This part closes a toy's motor block from below and plugs onto other blocks. Datum: the output axis, at the block's underside.

Requirements:
- Four studs 10 across and 4.5 high, at x and y = ±10, press in from below.
- The shell, 39.8 square outside and 36.8 inside, with corners rounded by 9.9 and 8.4, lands at z = 10. Two 2 mm screws hold it at (±15.6, 0); their heads mustn't touch the studs.
- The gear carrier's skirt rests at z = 15, just inside the shell's two y walls, from x = -10 onward.
- The motor's rear face is at z = 7, at (-5.3, 10.1), with a boss 4 across and 0.7 high to be located.
- Pushing an axle into the output presses down on the carrier's middle, whose underside is at z = 15.8, with 7 N or more.
- A 2.2 mm cable enters at the (-x, -y) corner, at z = 11.2. Its crimped stop, 3.4 wide, mustn't be pushed inward.
- Yearly need: 50,000.

The floor sits at 4.6, just over the studs, and is 1.2 thick. Below it a tube and ribs grip the studs by 0.02; above it is the motor's room. The screw heads hang under the floor, between the studs.

The push on the output decides the inside. Without support, the carrier's middle would bend down and take the gears with it. A rib 1.2 thick therefore crosses the base from lip to lip through the axis. Its pad ends at z = 15.7, 0.1 under the carrier, so that it bears only under a push and never lifts the carrier.

Lips along the walls rise to z = 15, where they locate the shell and carry the skirt. A ring bored 4.1 holds the motor's rear boss. Two ribs stand 2.4 apart beside the cable: it passes, and its stop doesn't.

ABS suits the studs' grip, and every feature draws straight up or down, so a two-plate mould is enough.

The part in FreeCAD (millimetres):

```python
"""Motor base."""

import math
import FreeCAD as App
import Part
from FreeCAD import Vector

PITCH = 20  # stud to stud, and the height of a brick
HALF = PITCH / 2
PLAY = 0.2  # a brick is so much smaller than its place on the grid
CORNER = HALF - PLAY / 2
FACE = PITCH - PLAY / 2  # middle of a 2 x 2 brick to its side
WALL = 1.5
DRAFT = 0.7
SLOPE = math.tan(math.radians(DRAFT))
STUD_D = 10
STUD_H = 4.5
RIB_GRIP = 0.02  # each rib and tube presses so far into a stud: some 12 N for a 2 x 2 brick, from moulds held to 0.02
LEAD_IN = 0.3
SET_BACK = 0.5  # ribs and tubes end so far inside the rim
RIB = 1.2
GRIP_RIB = 1.5
TUBE_D = PITCH * math.sqrt(2) - STUD_D  # between four studs
BLOCK_H = 2 * PITCH
SEAM = HALF
FLOOR = (STUD_H + 0.1, STUD_H + 1.3)  # underside and top of the base's floor
NOTCH = (5, 2.4)  # cable exit: wide, high
NOTCH_ANGLE = 225
SCREW_X = 15.6
SCREW_D = 2
SCREW_BOSS_D = 4.2
LIP_TOP = 15
GUIDE = (19, 2.4, 1.3)  # ribs beside the cable, behind its stop: from the axis, long, thick
CAN_BOSS_D = 4
CAN_Z = 7  # its rear face
SKIRT = 1.4
PIN_L = 20
PIN_BOSS_D = 4.4
CENTRE_PIN_TOP = 37
BRACE_PLAY = 0.1  # between the brace's pad and the carrier's middle
STAGES = ((0.4, 10, 40, -0.3), (0.4, 11, 41, -0.3), (0.5, 10, 31, 0), (0.5, 10, 31, 0))
PINION_SHIFT = 0.3
MOTOR_CENTRES, CENTRES = [m * ((pinion + wheel) / 2 + PINION_SHIFT + shift) for m, pinion, wheel, shift in STAGES[:2]]
SIDE_PIN_ANGLE, MOTOR_ANGLE = 63.5, 175.5  # output to side pin, side pin to motor
ORIGIN, X, Z = Vector(0, 0, 0), Vector(1, 0, 0), Vector(0, 0, 1)


def polar(radius, angle):
    return Vector(radius * math.cos(math.radians(angle)), radius * math.sin(math.radians(angle)), 0)


SIDE_PIN = polar(CENTRES, SIDE_PIN_ANGLE)
MOTOR_AXIS = SIDE_PIN + polar(MOTOR_CENTRES, MOTOR_ANGLE)
SCREWS = [(SCREW_X, 0), (-SCREW_X, 0)]


def polygon(points):
    return Part.makePolygon(points + points[:1])


def outline(inset, z):
    """Plan of a block of 2 x 2 studs at height z."""
    side, c = FACE - inset, FACE - CORNER
    radius = CORNER - inset
    return Part.Wire([
        Part.makeLine(Vector(side, -c, z), Vector(side, c, z)),
        Part.makeCircle(radius, Vector(c, c, z), Z, 0, 90),
        Part.makeLine(Vector(c, side, z), Vector(-c, side, z)),
        Part.makeCircle(radius, Vector(-c, c, z), Z, 90, 180),
        Part.makeLine(Vector(-side, c, z), Vector(-side, -c, z)),
        Part.makeCircle(radius, Vector(-c, -c, z), Z, 180, 270),
        Part.makeLine(Vector(-c, -side, z), Vector(c, -side, z)),
        Part.makeCircle(radius, Vector(c, -c, z), Z, 270, 360),
    ])


def block(height, inset=0.0):
    """The drafted body of a block, or with an inset the room inside it."""
    return Part.makeLoft([outline(inset, 0), outline(inset + height * SLOPE, height)], True, True)


def grip_tube(d, depth):
    """The tube under a block that stands between the studs below; the block's rim is at z = 0."""
    outer, inner = d / 2 + RIB_GRIP + (SET_BACK + LEAD_IN) * SLOPE, d / 2 - RIB
    profile = polygon([
        Vector(inner, 0, SET_BACK),
        Vector(outer - LEAD_IN / 2, 0, SET_BACK),
        Vector(outer, 0, SET_BACK + LEAD_IN),
        Vector(d / 2 + RIB_GRIP + depth * SLOPE, 0, depth),
        Vector(inner - (depth - SET_BACK) * SLOPE, 0, depth),
    ])
    return Part.Face(profile).revolve(ORIGIN, Z, 360)


def grip_rib(depth, reach=CORNER - WALL / 2):
    """The rib between a wall and a stud that stands at the origin."""
    nose = STUD_D / 2 - RIB_GRIP - (SET_BACK + LEAD_IN) * SLOPE
    thick = GRIP_RIB / 2 + (depth - SET_BACK) * SLOPE
    y = -(thick + 1)
    side = polygon([
        Vector(nose + LEAD_IN, y, SET_BACK),
        Vector(reach, y, SET_BACK),
        Vector(reach, y, depth),
        Vector(STUD_D / 2 - RIB_GRIP - depth * SLOPE, y, depth),
        Vector(nose, y, SET_BACK + LEAD_IN),
    ])
    section = polygon([
        Vector(0, -GRIP_RIB / 2, SET_BACK),
        Vector(0, GRIP_RIB / 2, SET_BACK),
        Vector(0, thick, depth),
        Vector(0, -thick, depth),
    ])
    return Part.Face(side).extrude(Vector(0, -2 * y, 0)).common(Part.Face(section).extrude(Vector(PITCH, 0, 0)))


def rib_places():
    """One rib from each outer stud to each wall beside it."""
    return ([App.Placement(Vector(side * HALF, j * HALF, 0), App.Rotation(Z, 90 - 90 * side))
             for side in (1, -1) for j in (1, -1)]
            + [App.Placement(Vector(i * HALF, side * HALF, 0), App.Rotation(Z, 90 * side))
               for side in (1, -1) for i in (1, -1)])


def rectangle(long, wide, z):
    x, y = long / 2, wide / 2
    return polygon([Vector(-x, -y, z), Vector(x, -y, z), Vector(x, y, z), Vector(-x, y, z)])


def blade(long, height, thick=RIB):
    """A drafted rib along x that stands on z = 0; thick is its size at the tip."""
    lean = height * SLOPE
    return Part.makeLoft([rectangle(long, thick + 2 * lean, 0), rectangle(long - 2 * lean, thick, height)], True, True)


def hanging(shape, z):
    """The shape turned over, so that it grows downward from height z."""
    return shape.rotated(ORIGIN, X, 180).translated(Vector(0, 0, z))


def screw_boss(height):
    """A boss at the +x wall that stands on z = 0 and is joined fully to that wall."""
    def plan(radius, end, z):
        low, high = Vector(SCREW_X, -radius, z), Vector(SCREW_X, radius, z)
        end_low, end_high = Vector(end, -radius, z), Vector(end, radius, z)
        return Part.Wire([
            Part.makeCircle(radius, Vector(SCREW_X, 0, z), Z, 90, 270),
            Part.makeLine(low, end_low),
            Part.makeLine(end_low, end_high),
            Part.makeLine(end_high, high),
        ])

    lean, end = height * SLOPE, FACE - WALL / 2
    return Part.makeLoft([plan(SCREW_BOSS_D / 2 + lean, end, 0), plan(SCREW_BOSS_D / 2, end - lean, height)], True, True)


def corner_band(inset, height):
    """The base's lips, standing on z = 0: along two walls, and open toward the cable's corner."""
    lean = height * SLOPE
    band = block(height, inset)
    band = band.cut(hanging(block(height, inset + SKIRT - lean), height))
    band = band.cut(hanging(blade(2 * BLOCK_H, height, PITCH), height))
    opening = blade(PITCH + 2 * lean, height, 2 * BLOCK_H).translated(Vector(-PITCH, 0, 0))
    return band.cut(hanging(opening, height))


def brace():
    """A rib from lip to lip through the output axis, standing on z = 0. Its pad takes a push on the output from the carrier's middle."""
    long, high = 2 * (FACE - WALL - SKIRT / 2) / math.sin(math.radians(SIDE_PIN_ANGLE)), LIP_TOP - FLOOR[1]
    pad = CENTRE_PIN_TOP - PIN_L - RIB - BRACE_PLAY - LIP_TOP
    top = blade(PIN_BOSS_D, pad, RIB - 2 * pad * SLOPE).translated(Vector(0, 0, high))
    return blade(long, high).fuse(top).removeSplitter()


under, floor = FLOOR
part = block(SEAM).cut(block(under, WALL))
rib = grip_rib(under + PLAY)
part = part.multiFuse([grip_tube(TUBE_D, under + PLAY)] + [rib.transformed(place.toMatrix()) for place in rib_places()])
part = part.cut(hanging(block(SEAM - floor, WALL + PLAY / 2), SEAM))

features = [corner_band(WALL, LIP_TOP - floor), brace().rotated(ORIGIN, Z, SIDE_PIN_ANGLE)]
features += [screw_boss(SEAM - floor).rotated(ORIGIN, Z, angle) for angle in (0, 180)]
# seat of the motor's rear bearing
seat = Part.makeCylinder(CAN_BOSS_D / 2 + RIB, CAN_Z - floor, MOTOR_AXIS)
features.append(seat.cut(Part.makeCylinder((CAN_BOSS_D + PLAY / 2) / 2, CAN_Z - floor, MOTOR_AXIS)))
for side in (1, -1):
    guide = blade(GUIDE[1], SEAM + NOTCH[1] + LEAD_IN - floor, GUIDE[2])
    guide = guide.translated(Vector(GUIDE[0], side * (NOTCH[1] + GUIDE[2]) / 2, 0))
    features.append(guide.rotated(ORIGIN, Z, NOTCH_ANGLE))
part = part.multiFuse([feature.translated(Vector(0, 0, floor)) for feature in features])

for x, y in SCREWS:
    part = part.cut(Part.makeCylinder((SCREW_D + PLAY) / 2, SEAM - under, Vector(x, y, under)))

result = part.removeSplitter()
Part.show(result)
```
